We need the front cross member of a floor machine's welded steel frame, 200 a year. Coordinates are x from the machine's middle, y rearward, z up from the floor.

The floor plate lies on it, underside at z 330. Two upright side plates close its ends, inner faces at x ±316. Two rails 30 mm square butt against its rear at y -155, centred at x ±215, and two more against its front at y -185, centred at x ±170. Four 8 mm pivot plates for the side brush arms hang from its underside at z 300, with the pivot axis at z 251.

Worst case: one brush catches a post while the drive pushes with 980 N, all of it rearward at that pivot axis. It lives in wet, gritty air.

The load decides the section. 980 N at 64 mm under the member's axis twists it with 63 N m, and an open channel is weak in twist. A closed square tube carries it easily: 63,000 / (2 × 27² × 3) = 14 MPa in a 3 mm wall.

A 30 mm square fills the space between floor plate and pivot plates, and gives the rails flat faces of their own width to butt against. Mild steel S235 welds without preparation, and 3 mm takes a weld to 8 mm plates without burning through.

The piece is sawn square to 632 mm, the distance between the side plates. It has no holes: everything is welded to it, so the saw is the only operation before the welding jig. Powder coating with the finished frame keeps the wet off.

The part in build123d (millimetres):

```python
"""Front cross tube, drawn along z from one end at 0. In the machine it lies along x, with its middle at x 0, y -170, z 315."""

from build123d import *

CUT = Mode.SUBTRACT
HALF = 330  # half the width of the machine's body
PANEL = 2
CUP_H = 6
TUBE, TUBE_WALL = 30, 3
SEAM_T = 6
SEAM_X = HALF - PANEL - CUP_H - SEAM_T
length = 2 * SEAM_X
size = TUBE
wall = TUBE_WALL
width = None

width = width or size
with BuildPart() as piece:
    with BuildSketch():
        RectangleRounded(width, size, wall + 1)
        RectangleRounded(width - 2 * wall, size - 2 * wall, 1, mode=CUT)
    extrude(amount=length)

result = piece.part
```
